When a heavy glass door on a machine swings shut, something must catch it before it hits its safety switch. The stop hangs under a steel roof beam, a tube 100 mm wide with 5 mm walls and corners rounded to 10 mm; the shut door's inner glass face lies 22 mm outside the beam's outer face, and between glass and stop comes a rubber buffer, 20 mm across and 10 mm thick, with an M6 stud 10 mm long, its axis 37 mm below the beam. A hard slam presses with about 1 kN, the surroundings are dry, and 800 stops are needed a year.

The job is to put a threaded face 12 mm outside the beam and 37 mm below it: 22 mm to the glass, less 10 mm of buffer. A plain block welded under the beam does that with two saw cuts and one thread.

I take S235 bright flat, 25 × 40 mm, cut 50 mm long. The 40 mm runs toward the door, so 28 mm lies under the beam and 12 mm stands out. The beam's rounded corner takes 10 of the 28 mm, which leaves 18 mm on the flat for the weld. The 25 mm width backs the whole buffer with 2.5 mm to spare on each side, and the block ends 3 mm below the buffer's edge.

A 1 kN slam at 37 mm makes 37 N m. Over the 25 × 18 mm that touches the beam, that is 27 N/mm². Only the weld joins the two, though: its 18 mm sides alone, with a throat of 3 mm, see 114 N/mm², and fillet welds in S235 bear about 200. The M6 thread is 12 mm deep, so the stud doesn't bottom.

The model, in CadQuery:

```python
"""Shut stop."""

import cadquery as cq

PITCH = {3: 0.5, 4: 0.7, 5: 0.8, 6: 1, 8: 1.25, 10: 1.5, 12: 1.75, 16: 2, 30: 3.5}  # ISO 261 coarse threads
POST_Z = 150
POST_LENGTH = 1710
END_PLATE_T = 20
ROOF_Z = POST_Z + POST_LENGTH + END_PLATE_T
SHUT_STOP = (25, 40, 50)
DOOR_BUFFER_Z = 1843


def tap(face, d, depth):
    """Blind threads, with the core hole two pitches deeper."""
    pitch = PITCH[d]
    thread = face.circle(d / 2).extrude(depth)
    core = face.circle((d - pitch) / 2).extrude(depth + 2 * pitch)
    return thread.union(core)


def make_shut_stop():
    """Welded under a cross beam; its buffer takes the door as it shuts. z = 0 is the beam's underside, +y looks toward the door, and the beam's outer face is at y = 8."""
    width, depth, height = SHUT_STOP
    stop = cq.Workplane("XY").rect(width, depth).extrude(-height)
    face = cq.Workplane("XZ", origin=(0, depth / 2, DOOR_BUFFER_Z - ROOF_Z))
    return stop.cut(tap(face, 6, 12))


result = make_shut_stop()
```
